The hollow crossbeam of a machine holds a motor and cables, and is open at the rear. Close it. Datum: the middle of the 420 x 118 mm rear face; x to the right as seen from the front, z up.
- Two lips, 6 mm thick and 11 mm high, run along the beam with their middles at z -43.5 and z 47.5. They are flush with the end plates and can take threads.
- Air units hang outside. A shelf is fixed to the lower lip at x -110, -20 and 100, and a filter to the upper lip at x 126.5 and 153.5. Their weight should reach the lips.
- A 4 mm vacuum hose passes through at x -92, z 10, and two 3 mm leads at x -50 and x -130, z -19. None may chafe.
- The motor, 56 mm square, is at x 175, z 0, and gives off heat. There is no fan here.
- Fingers must stay out.
- 300 a year.

Lips and end plates lie in one plane, so a flat sheet closes the beam without a fold: 420 x 118 mm of 1.5 mm DC01, laser cut and powder coated.

Four M4 screws, at x ±170 in both lips, hold the cover itself. Five more holes let the air units' screws pass through into the lips. The sheet is only clamped under those units and doesn't carry them.

Seven upright slots, 50 x 4 mm, let the motor's warm air out. They are spaced 10 mm apart from x 130 to 190, most of them behind the motor, and give about 14 cm². At 4 mm wide they keep fingers out.

The hose and the two leads go through 6 mm holes. All three take the same rubber grommet, because a laser-cut edge would wear into hose and insulation. The grommets snap into the 1.5 mm sheet and need no fixing of their own.

The hose's hole is this small to keep fingers out. A 20 mm hole would take a grommet with a 15 mm bore, which leaves 11 mm beside the 4 mm hose, and the soft hose gives way. The leads' grommet has a 4 mm bore, which fits the hose and leaves no gap.

CAD program (build123d, mm):

```python
"""Beam back. The origin is the middle of the outer face, 1.5 behind the brief's datum; x is the brief's x, y is its z, and z runs forward to the beam."""

from build123d import *

RIGHT = (1, 0, 0)
FRONT = (0, -1, 0)
BACK = (0, 1, 0)
SIDES = (-1, 1)
CUT = Mode.SUBTRACT
SHEET = 1.5
THICK = 2
BASE_W = 420
DECK_Z = 180
VENT_W, VENT_L, VENT_PITCH = 4, 50, 10
COLUMN_Y = 359
COLUMN_L = 125
COLUMN_H = 372
BEAM_Z = DECK_Z + COLUMN_H
BEAM_H = 118
BEAM_MID = BEAM_Z + BEAM_H / 2
BEAM_REAR = COLUMN_Y + COLUMN_L / 2
BEAM_FLOOR = 10
BEAM_ROOF = 6
BEAM_LIP = (6, 11)
AIR_Z = 554
GROMMET_HOLE, GROMMET_SPOT, LEAD_GROMMET_HOLE, AIR_LEAD_H = 6, (-92, 10), 6, 36  # hose and leads take the same grommet, bore 4, which keeps fingers out
VALVE_X = -50
VACUUM_SWITCH_X = -130
AIR_FILTER_SPOT = (140, 642)
AIR_FILTER_HOLES = 27
SCREW_KINDS = {
    "Cap": ("ISO4762", {2.5: (4.5, 2.5, 2), 3: (5.5, 3, 2.5), 4: (7, 4, 3), 5: (8.5, 5, 4), 6: (10, 6, 5), 8: (13, 8, 6)}),
    "Button": ("ISO7380", {3: (5.7, 1.65, 2), 4: (7.6, 2.2, 2.5)}),
    "Pan": ("ISO7045", {3: (5.6, 2.4, 3), 4: (8, 3.1, 4.4)}),
    "Sunk": ("ISO10642", {3: (6.72, 1.86, 2), 4: (8.96, 2.48, 2.5)}),
    "Set": ("ISO4026", {3: (3, 0, 1.5), 4: (4, 0, 2)}),
    "Dog": ("ISO4028", {3: (3, 0, 1.5)}),
}
CLEARANCE = {2.5: 2.9, 3: 3.4, 4: 4.5, 5: 5.5, 6: 6.6, 8: 9}
COUNTERBORE = {2.5: 5, 3: 6, 4: 8, 5: 10, 6: 11, 8: 15}


def facing(point, way, across=None):
    """A place at point whose z runs along way."""
    return Plane(origin=point, x_dir=across or (BACK if abs(tuple(way)[0]) > 0.9 else RIGHT), z_dir=way).location


def way_of(place, x=0, y=0, z=1):
    return [round(v, 6) for v in (place * Pos(x, y, z)).position - place.position]


def pair(dx, dy=0, x=0, y=0):
    return [(x + s * dx / 2, y + s * dy / 2) for s in SIDES]


BEAM_BACK_AT = facing((0, BEAM_REAR + SHEET, BEAM_MID), FRONT)
LEAD_GROMMETS_AT = [facing((x, BEAM_REAR + SHEET, AIR_Z + THICK + AIR_LEAD_H), FRONT) for x in (VALVE_X, VACUUM_SWITCH_X)]


class Screws:
    """Like screws at spots on faces whose z points to the heads. grip: from the face to the thread or nut; sink: depth of the counterbore."""
    placed = {}

    def __init__(self, kind, d, length, faces, spots, grip, sink=0, clinch=False):
        self.kind, self.d, self.length, self.grip, self.sink = kind, d, length, grip, sink
        self.faces = [face * Pos(x, y) for face in (faces if isinstance(faces, list) else [faces]) for x, y in spots]
        self.names = self.enter(f"{kind} screw M{d}x{length}", [face * Pos(0, 0, -sink) for face in self.faces])
        self.nuts = self.enter(f"Clinch nut M{d}", [face * Pos(0, 0, -grip) * Rot(180, 0, 0) for face in self.faces]) if clinch else []

    def enter(self, piece, places):
        there = self.placed.setdefault(piece, [])
        there += places
        return [f"{piece}-{k + 1}" for k in range(len(there) - len(places), len(there))]


ONE = [(0, 0)]
LIP_ROWS = (BEAM_Z + BEAM_FLOOR + BEAM_LIP[1] / 2, BEAM_Z + BEAM_H - BEAM_ROOF - BEAM_LIP[1] / 2)
BEAM_BACK_SCREWS = Screws("Pan", 4, 8, [facing((0, BEAM_REAR + SHEET, z), BACK) for z in LIP_ROWS], pair(340), SHEET)
AIR_SCREWS = Screws("Pan", 4, 10, facing((0, BEAM_REAR + SHEET + THICK, LIP_ROWS[0]), BACK), [(-110, 0), (-20, 0), (100, 0)], SHEET + THICK)
AIR_FILTER_SCREWS = Screws("Pan", 4, 10, facing((AIR_FILTER_SPOT[0], BEAM_REAR + SHEET + THICK, LIP_ROWS[1]), BACK), pair(AIR_FILTER_HOLES), SHEET + THICK)


def span(size):
    return size if isinstance(size, tuple) else (-size / 2, size / 2)


def block(x, y, z, mode=Mode.ADD, r=0, on=Pos()):
    """A rectangle with corners of radius r, extruded along z. Each size is (from, to), or a width about the middle."""
    (x0, x1), (y0, y1), (z0, z1) = sorted(span(x)), sorted(span(y)), sorted(span(z))
    with BuildSketch(Plane(on * Pos((x0 + x1) / 2, (y0 + y1) / 2, z0))) as outline:
        RectangleRounded(x1 - x0, y1 - y0, r) if r else Rectangle(x1 - x0, y1 - y0)
    extrude(outline.sketch, amount=z1 - z0, dir=way_of(on), mode=mode)


def boss(d, z, spots=ONE, mode=Mode.ADD, on=Pos()):
    z0, z1 = sorted(span(z))
    with Locations(*[place * Pos(x, y, (z0 + z1) / 2) for place in (on if isinstance(on, list) else [on]) for x, y in spots]):
        Cylinder(d / 2, z1 - z0, mode=mode)


def bore(d, z, spots=ONE, on=Pos()):
    boss(d, z, spots, CUT, on)


def slots(length, width, z, spots=ONE, turn=0, on=Pos()):
    with BuildSketch(Plane(on * Pos(0, 0, z[0]))) as outline:
        with Locations(*spots):
            SlotOverall(length, width, rotation=turn)
    extrude(outline.sketch, amount=z[1] - z[0], dir=way_of(on), mode=CUT)


def seen_from(at, places):
    return [at.inverse() * place for place in places]


def clearance_holes(at, *fastenings):
    """Through holes, with their counterbores or countersinks, in the piece that stands at at."""
    for screws in fastenings:
        faces = seen_from(at, screws.faces)
        bore(CLEARANCE[screws.d], (-screws.grip, 0), on=faces)
        if screws.sink:
            bore(COUNTERBORE[screws.d], (-screws.sink, 0), on=faces)
        if screws.kind == "Sunk":
            head = SCREW_KINDS["Sunk"][1][screws.d][0] / 2
            with Locations(*faces):
                Cone(0, head, head, align=(Align.CENTER, Align.CENTER, Align.MAX), mode=CUT)


with BuildPart() as cover:
    block(BASE_W, BEAM_H, (0, SHEET), r=2)
    bore(GROMMET_HOLE, (0, SHEET), [GROMMET_SPOT])
    bore(LEAD_GROMMET_HOLE, (0, SHEET), on=seen_from(BEAM_BACK_AT, LEAD_GROMMETS_AT))
    slots(VENT_L, VENT_W, (0, SHEET), [(130 + k * VENT_PITCH, 0) for k in range(7)], 90)
    clearance_holes(BEAM_BACK_AT, BEAM_BACK_SCREWS, AIR_SCREWS, AIR_FILTER_SCREWS)

result = cover.part
```
